Fitters reach the battery and the drive electronics of a hospital vehicle through an opening in its rear. Design the cover.

Datum: the body's middle, at the height of its lowest edge; x across, y to the rear, z up.

- The opening is 250 mm wide, from the body's edge at z = 62 to z = 379, with 8 mm corners at the top.
- The cover continues the body's surface: y = 301 up to z = 193, then a hollow sweep 42 mm high to y = 288. All of it leans inward by 0.5°, counted from z = 0, where both values of y hold.
- Four posts with M3 threads end at x = ±105: two at y = 292, z = 120, and two at y = 280.6, z = 369.
- It carries no load but knocks and wiping, and comes off with one tool.
- 500 a year, in the body's colour.

The cover has to carry on a surface with a step and a hollow sweep, and rest on posts at two depths. Moulded ABS gives both in one piece and matches the body in colour. A sheet could be rolled to the sweep, but would need separate spacers for the posts.

The wall is 3 mm, and about 4 mm at the foot of the sweep. A gap of 0.4 mm at the sides and top makes the cover 249.2 mm wide and lets it drop in without force.

The posts end 8 mm under the outer surface at the bottom and 4.2 mm at the top. Hollow bosses on the inside bridge the difference, about 5 and 1.2 mm proud of the wall. The screws then clamp solid plastic against the posts and do not bow the cover. The bosses are 6.8 mm across at their ends, round a 3.4 mm hole, and widen toward the wall so that they leave the mould.

The part in OpenSCAD (millimetres):

```openscad
// Hatch.

$fn = 96;
eps = 0.01;

CLEAR_3 = 3.4;  // ISO 273 clearance hole
DRAFT = 0.5;
SLOPE = tan(DRAFT);
CAR_L = 602;
CAR_H = 481;
WALL = 3;
FACE_Y = 288;  // the end faces above the lower band
BAND_H = 193;
SWEEP_H = 42;
HEM_H = 62;  // the body's lower edge
// in the rear face, from the hem up, over battery and drive board
HATCH_W = 250;
HATCH_TOP = 379;
HATCH_R = 8;
HATCH_GAP = 0.4;
HATCH_POSTS = [70, 50];  // lower and upper posts
HATCH_LOW = 120;         // the height of the lower ones
BULKHEAD_Y = 219;
BULKHEAD_T = 3;
BOARD_T = 1.6;
BOARD_EDGE = 5;
DRIVER = [220, 116];
DRIVER_Z = 316;
DRIVER_POST = 7;

SWEEP_STEPS = 48;

function at(y, z, inset) = [y - z * SLOPE - inset, z];

function bezier(a, b, c, t) = (1 - t) * (1 - t) * a + 2 * t * (1 - t) * b + t * t * c;

// The flat middle of the rear face, with its band and hollow sweep, from the hem up.
function rear_face(inset = 0) =
    let (band = BAND_H - inset,
         a = at(CAR_L / 2, band, inset),
         b = at(FACE_Y, band + SWEEP_H / 2, inset),
         c = at(FACE_Y, band + SWEEP_H, inset))
    [
        at(CAR_L / 2, HEM_H, inset),
        for (i = [0 : SWEEP_STEPS]) bezier(a, b, c, i / SWEEP_STEPS),
        at(FACE_Y, CAR_H, inset)
    ];

function reversed(points) = [for (i = [len(points) - 1 : -1 : 0]) points[i]];

// From a post's end to the hatch's outside.
function hatch_depth(seat) =
    (seat[2] < BAND_H ? CAR_L / 2 : FACE_Y) - seat[2] * SLOPE - seat[1];

// The ends of the hatch's four posts: the lower ones stand on the bulkhead,
// the upper ones on the drive board's corners.
web = BULKHEAD_Y + BULKHEAD_T;
post_x = DRIVER[0] / 2 - BOARD_EDGE;
hatch_seats = [
    for (side = [-1, 1]) each [
        [side * post_x, web + HATCH_POSTS[0], HATCH_LOW],
        [side * post_x, web + DRIVER_POST + BOARD_T + HATCH_POSTS[1],
         DRIVER_Z + DRIVER[1] / 2 - BOARD_EDGE]
    ]
];

module hatch_opening(inset = 0) {
    low = HEM_H - 2 * HATCH_R;
    high = HATCH_TOP;
    translate([0, CAR_L / 2 + 10, 0])
        rotate([90, 0, 0])
            linear_extrude(CAR_L / 2 - FACE_Y + 19)
                translate([0, (low + high) / 2])
                    offset(r = HATCH_R - inset)
                        square([HATCH_W - 2 * HATCH_R, high - low - 2 * HATCH_R], center = true);
}

module rear_wall() {
    rotate([90, 0, 90])
        linear_extrude(HATCH_W + 2, center = true)
            polygon(concat(rear_face(), reversed(rear_face(WALL))));
}

module post(high) {
    cylinder(h = high, r1 = 3.4, r2 = 3.4 + high * 2 * SLOPE);
}

module hatch() {
    difference() {
        union() {
            intersection() {
                rear_wall();
                hatch_opening(HATCH_GAP);
            }
            for (seat = hatch_seats)
                translate(seat)
                    rotate([-90, 0, 0])
                        post(hatch_depth(seat) - 1);
        }
        for (seat = hatch_seats)
            translate(seat)
                rotate([-90, 0, 0])
                    translate([0, 0, -eps])
                        cylinder(h = 20 + eps, d = CLEAR_3);
    }
}

hatch();
```
